- Purpose: rear upright of a bar cart's right side panel, between the upper box and a caster.
- Datum: the panel's top edge, measuring down.
- Top: meets a 15 mm square rail, cut at 45 degrees, that runs forward.
- Foot: at 393 mm it is closed by a caster socket with a 15 mm square flange. The socket's round shank, 13.2 mm in diameter, reaches 8 mm up inside.
- A 15 mm square bottom rail, lying from 385 to 400 mm, butts against the front face at the foot.
- The back panel is bolted to the face that looks across the cart. Threaded bushes with 9 mm shanks, 5 mm long, sit there at 40 and 360 mm.
- The outer face carries a spot-welded skin.
- Load: 340 N up from the caster, 15 mm off the post's centre line.
- Splashed in use; 2,000 a year.

The socket's shank sets the wall. In a 15 mm square tube a 13.2 mm shank leaves at most 0.9 mm a side. Stock tube of 0.7 mm has a 13.6 mm bore, so the socket drops in with 0.4 mm to spare and its flange covers the end.

The caster's offset bends the post by 340 x 15 = 5,100 N·mm. At the lower bush hole, the weakest section, bending and compression together give about 60 MPa, which S235 carries easily.

The post is sawn to 393 mm. The top is mitred at 45 degrees with its long side to the rear, and the foot is square for the flange. Two 9.2 mm holes go through the inward wall only, 320 mm apart, so the shanks enter with 0.2 mm of play for welding. The outer wall stays whole for the skin.

The model, in CadQuery:

```python
"""Right rear post. The origin is at mid-length, 196.5 below the panel's top edge; x points up, y forward, z outward."""

import cadquery as cq

Z = cq.Vector(0, 0, 1)
BOTH = (1, -1)                                   # upper, lower
TUBE = 15
TUBE_R = 1                                       # corner radius of stock tube
WALL = 0.7
SKIN = 0.5
WELD_PLAY = 0.2                                  # of a hole over what is welded into it
HEIGHT = 770
LID_TUBE_H = 30
GROOVE_H = 1
LID_H = SKIN + GROOVE_H + LID_TUBE_H
LID_Z = HEIGHT - LID_H
GAP, BOX_H, PANEL_H = 5, 260, 400
BOX_Z = LID_Z - GAP - BOX_H
BASE_Z = BOX_Z - GAP - PANEL_H
PANEL_MID = BASE_Z + PANEL_H / 2
SOCKET_FLANGE = 2                                           # square, flush with the post that stands on it
POST_L, POST_MID = PANEL_H - GAP - SOCKET_FLANGE, PANEL_MID + (GAP + SOCKET_FLANGE) / 2
SHANK_D = 9
BACK_BOLT_Z = 160


def pair(half_pitch, ways, d, middle=0):
    """Two holes along a tube, in the walls that ways point to, for pieces of diameter d."""
    return [(middle + e * half_pitch, 0, 0, way, d + WELD_PLAY) for e in BOTH for way in ways]


length = POST_L
mitres = [1]
holes = pair(BACK_BOLT_Z, [-Z], SHANK_D, PANEL_MID - POST_MID)
w = TUBE
h = TUBE
wall = WALL

bore = (
    cq.Workplane("YZ")
    .rect(w - 2 * wall, h - 2 * wall)
    .extrude(length / 2, both=True)
    .edges("|X")
    .fillet(TUBE_R - wall)
)
part = (
    cq.Workplane("YZ")
    .rect(w, h)
    .extrude(length / 2, both=True)
    .edges("|X")
    .fillet(TUBE_R)
    .cut(bore)
)

for end in mitres:
    waste = (
        cq.Workplane("XY")
        .polyline([
            (end * (length / 2 + w), -1.5 * w),
            (end * (length / 2 + w), 1.5 * w),
            (end * (length / 2 - 2 * w), 1.5 * w),
        ])
        .close()
        .extrude(h, both=True)
    )
    part = part.cut(waste)

for *start, way, d in holes:
    drill = cq.Workplane(cq.Plane(tuple(start), normal=way)).circle(d / 2).extrude(max(w, h))
    part = part.cut(drill)

result = part
```
